Design the piston of a short air cylinder with an oval bore. Datum: centre of the cover's upper face, z up, mm.

- Bore: 27 x 16, ends of radius 8, closed at z = 13. Stroke: 6, ended by the piston itself at both ends.
- Air enters near both ends and must spread over the whole face even at a stop.
- Cover: acetal, only 0.8 thick over a rod-seal pocket 8.5 across. Two ribs 1.3 high stand on it along the bore's straight sides, from 7.3 off the middle outward.
- Rod from below: 5.97 round, with two flats 4.58 apart on its last 1.8; it ends at z = 2.7. An M3 x 8 screw with a 6.9 flange enters it from above, clamping with 2 kN, and needs 5.5 of thread.
- Seals: O-ring of 1.5 cord in the bore; O-ring 3 x 1 at the screw.
- A switch outside the front reads two magnets, 5 x 3.
- 8 bar, so 302 N. 6,000 a year.

The stroke leaves 13 - 6 = 7 mm for the piston's height. I mill it from 7075, which bears the screw's clamping, and anodise it.

The disc is 26.8 x 15.8 and 4.4 thick, with a seal groove 2 wide. A round boss above, 1.1 high, and a foot below, 1.5 high, end the stroke and leave a space for air over the rest of each face. The foot is 12 across, so it lands beyond the cover's thin ring and between its ribs; its height keeps the disc 0.2 above them.

A socket 6 x 4.6 fits the rod: its short sides centre the piston and its long sides hold it square on the flats. Between socket and screw seat lie 2.5 mm of metal, so the M3 x 8 enters the rod by 5.5. The flange bears metal to metal round a recess for its O-ring.

The magnet seats lie at (7, -3) and (-7, 3), so the piston works either way round.

The part in build123d (millimetres):

```python
"""Piston."""

from build123d import *

LEAD_IN = 0.3
BORE_R, BORE_SPAN = 8, 11  # oval bore 27 x 16
ROD_D = 6
PISTON_FOOT, PISTON_DISC, PISTON_CROWN, PISTON_PLAY = 1.5, 4.4, 1.1, 0.1
PISTON_BOSS_D, PISTON_FOOT_D = 9.5, 12  # stops above and below; the foot reaches past the rod seal's seat
FLATS = 4.6
ROD_SOCKET, SOCKET_R, SOCKET_LEAD = 2.7, 1.1, 1
PISTON_HOLE_D, PISTON_CBORE_D, PISTON_CBORE = 3.2, 7.2, 1.8
SCREW_SEAL_D, SCREW_SEAL_SEAT = 5.3, 0.8  # for an O-ring 3 x 1 under the piston screw's flange
MAGNET_H = 3
MAGNET_SEAT_D = 5.1
MAGNETS = [(7, -3), (-7, 3)]
PISTON_H = PISTON_FOOT + PISTON_DISC + PISTON_CROWN
PISTON_SEAL_Z = PISTON_FOOT + PISTON_DISC / 2
PISTON_GLAND = 1.25
PISTON_GROOVE = 2
UP = (Align.CENTER, Align.CENTER, Align.MIN)


def oval(radius):
    """The bore's outline, at any radius."""
    with BuildSketch(mode=Mode.PRIVATE) as plan:
        SlotCenterToCenter(BORE_SPAN, 2 * radius)
    return plan.sketch


def rod_socket():
    """Takes the rod's end: its short sides centre the piston, its long sides clock it on the flats."""
    with BuildSketch(mode=Mode.PRIVATE) as socket:
        RectangleRounded(ROD_D, FLATS, SOCKET_R)
    return socket.sketch


with BuildPart() as piston:
    with BuildSketch(Plane.XY.offset(PISTON_FOOT)):
        add(oval(BORE_R - PISTON_PLAY))
    extrude(amount=PISTON_DISC)
    chamfer(piston.edges().group_by(Axis.Z)[-1], LEAD_IN)
    with BuildSketch(Plane.XY.offset(PISTON_SEAL_Z)):
        add(oval(BORE_R))
        add(oval(BORE_R - PISTON_GLAND), mode=Mode.SUBTRACT)
    extrude(amount=PISTON_GROOVE / 2, both=True, mode=Mode.SUBTRACT)
    # Bosses that end the stroke and leave room for the air
    Cylinder(PISTON_BOSS_D / 2, PISTON_H, align=UP)
    Cylinder(PISTON_FOOT_D / 2, PISTON_FOOT, align=UP)
    extrude(rod_socket(), ROD_SOCKET, mode=Mode.SUBTRACT)
    chamfer(piston.faces().sort_by(Axis.Z)[0].inner_wires()[0].edges(), SOCKET_LEAD)
    # The screw's flange bears on metal, round the seat of its seal
    with Locations((0, 0, PISTON_H)):
        CounterBoreHole(PISTON_HOLE_D / 2, PISTON_CBORE_D / 2, PISTON_CBORE)
        Hole(SCREW_SEAL_D / 2, PISTON_CBORE + SCREW_SEAL_SEAT)
    with Locations((0, 0, PISTON_H - PISTON_CROWN)):
        with Locations(*MAGNETS):
            Hole(MAGNET_SEAT_D / 2, MAGNET_H)

result = piston.part
```
